- Clamps a tap from below: two nuts push it up, through a 2 mm rubber washer, against the underside of a basin.
- Datum: centre of the Ø35 tap hole, spout along +x; mm.
- Basin: flat underside within Ø60.
- Studs: M6 at (−9.5, ±10.5), each pulled to 1.7 kN (2 N·m on its nut).
- Hoses: Ø11 at (4.5, ±7.5), already hanging through the hole when the plate goes on, with nuts 22 across corners at their ends.
- Pop-up rod: Ø4, in the plane y = 0, slanting 22° forwards as it goes down. It reaches the plate at x = −8 or further forward, depending on the deck.
- Damp cupboard, out of sight.
- Quantity: 50,000 a year.

The hoses are already in place, so a closed ring can't go on. An open horseshoe slips round them from the side.

It is Ø52, which overlaps the hole's edge by 8.5 mm. The gap is 29 mm wide and clears the hoses by 1.5 mm a side. A 5 mm notch, running back to x = −11, lets the rod through.

The notch costs strength where the studs pull, and leaves a bridge 15 mm wide. So the plate is thick and flat: 4.76 mm of S355 steel. The mean stress across the bridge is estimated at about 115 MPa. Locally the steel may reach yield at the full 1.7 kN, which is still to be tested.

The part is pierced and blanked in a die, tumbled and zinc-plated. The 6.4 mm stud holes keep 4.8 mm to the nearest edge, one thickness, so the punches don't tear the web. The corners are rounded for the same die.

CAD program (FreeCAD, mm):

```python
"""Horseshoe plate."""

import FreeCAD as App
import Part
from FreeCAD import Vector

STUDS = [(-9.5, -10.5), (-9.5, 10.5)]
SHOE_D = 52
SHOE_GAP = 29
SHOE_ROOT = -1.4
SHOE_ROOT_R = 6
SHOE_TIP_R = 2.5
SHOE_HOLE = 6.4
SHOE_T = 4.76
SHOE_NOTCH_W, SHOE_NOTCH_X = 5, -11  # way for the pop-up rod
thickness = SHOE_T


def upright_edges(shape):
    edges = []
    for e in shape.Edges:
        if len(e.Vertexes) == 2:
            d = e.Vertexes[1].Point - e.Vertexes[0].Point
            if abs(d.x) < 1e-5 and abs(d.y) < 1e-5:
                edges.append(e)
    return edges


gap = Part.makeBox(SHOE_D, SHOE_GAP, thickness, Vector(SHOE_ROOT, -SHOE_GAP / 2, 0))
gap = gap.makeFillet(SHOE_ROOT_R, upright_edges(gap))

r = SHOE_NOTCH_W / 2
x0 = SHOE_NOTCH_X + r
x1 = SHOE_NOTCH_X + SHOE_D
end = Part.Arc(Vector(x0, r, 0), Vector(SHOE_NOTCH_X, 0, 0), Vector(x0, -r, 0)).toShape()
sides = Part.makePolygon(
    [Vector(x0, -r, 0), Vector(x1, -r, 0), Vector(x1, r, 0), Vector(x0, r, 0)]
)
notch = Part.Face(Part.Wire([end] + sides.Edges)).extrude(Vector(0, 0, thickness))

shoe = Part.makeCylinder(SHOE_D / 2, thickness).cut(gap).cut(notch)

# tips of the shoe, then the mouth of the notch
tips = [e for e in upright_edges(shoe) if e.CenterOfMass.x > SHOE_D / 4]
mouth = [
    e
    for e in upright_edges(shoe)
    if abs(e.CenterOfMass.x - SHOE_ROOT) < 1 and abs(e.CenterOfMass.y) < SHOE_NOTCH_W
]
shoe = shoe.makeFillet(SHOE_TIP_R, tips + mouth)

for x, y in STUDS:
    shoe = shoe.cut(Part.makeCylinder(SHOE_HOLE / 2, thickness + 2, Vector(x, y, -1)))

result = shoe
Part.show(result)
```
